- Carries one of the two bearings of a track's drive shaft, under a beam of the vehicle's frame.
- Datum: the shaft's centre; x to the rear, z up.
- Bearing: a square flange unit, 95 mm wide, with four M10 bolts at x and z = ±35 mm. It seats on the side away from the track wheel.
- A 32 mm spacer turns with the shaft and passes through to the bearing.
- Beam: 30 mm square tube with a 3 mm wall, underside at z = 37 mm, starting at x = 65 mm and running rearward.
- Fitters reach the bolts from the bearing's side; on the other side the track wheel is in the way.
- Loads at the shaft: 6.4 kN in any direction in the plate's plane, 1.5 kN sideways.
- Mud, water, stones. 8,000 a year.

The shaft sits ahead of the beam's end, so the plate is a bracket that reaches forward. I make it a 100 mm square round the bearing, with a tail that runs back under the beam to x = 130 mm. That gives 65 mm of seam on each face.

The seam is the weakest place for the 6.4 kN load. Its middle is 97.5 mm behind the shaft. The beam's 3 mm wall suits fillets of 3 mm throat, and an upward load puts about 164 MPa on the two of them: 148 from bending and 16 direct. Where the beam begins, the plate is 73.5 mm high and 10 mm thick, and 1.5 kN sideways gives 80 MPa. S355 has room for both: fillets in it may bear about 240 MPa, and the plate yields at 355.

The bolts settle the thickness: with the wheel in the way of nuts, the M10 threads are in the plate, and 10 mm gives one diameter of thread. They are cut after welding, in line with the opposite plate. The 42 mm bore leaves 5 mm round the turning spacer. The outline is laser cut, with its lower edge sloping up where the moment fades.

CAD program (build123d, mm):

```python
"""Bearing plate, with the shaft's centre as origin, at mid-thickness: x to the rear, y up (the brief's z), z through the thickness."""

from build123d import *

BEAM_TUBE = (30, 30, 3)
BELT_T = 10
END_R = 150
CLEAT_H = 8
END_Z = CLEAT_H + BELT_T + END_R
UCF_E = 70
BEAM_Z = 220
BEAM_LOW = BEAM_Z - BEAM_TUBE[1] / 2
PLATE_T, PLATE_SIDE, PLATE_TAIL = 10, 100, 130
UP = (Align.CENTER, Align.CENTER, Align.MIN)
BOTH = (1, -1)  # rear and front; upper and lower
CUT = Mode.SUBTRACT


def rod(d, low, high, at=((0, 0),), mode=Mode.ADD):
    """Round bosses or holes along z."""
    with Locations(*[(x, y, low) for x, y in at]):
        Cylinder(d / 2, high - low, align=UP, mode=mode)


def corners_of(length, width):
    return [(a * length / 2, b * width / 2) for a in BOTH for b in BOTH]


half, top = PLATE_SIDE / 2, BEAM_LOW - END_Z
with BuildPart() as plate:
    with BuildSketch() as outline:
        Polygon((-half, -half), (half, -half), (PLATE_TAIL, top - 15), (PLATE_TAIL, top), (half, top), (half, half), (-half, half), align=None)
        fillet(outline.vertices().group_by(Axis.X)[0], 10)
        fillet(outline.vertices().sort_by_distance((half, top))[0], 2)
        Circle(21, mode=CUT)
    extrude(amount=PLATE_T / 2, both=True)
    rod(10, -PLATE_T, PLATE_T, corners_of(UCF_E, UCF_E), CUT)  # M10 for the UCF205

result = plate.part
```
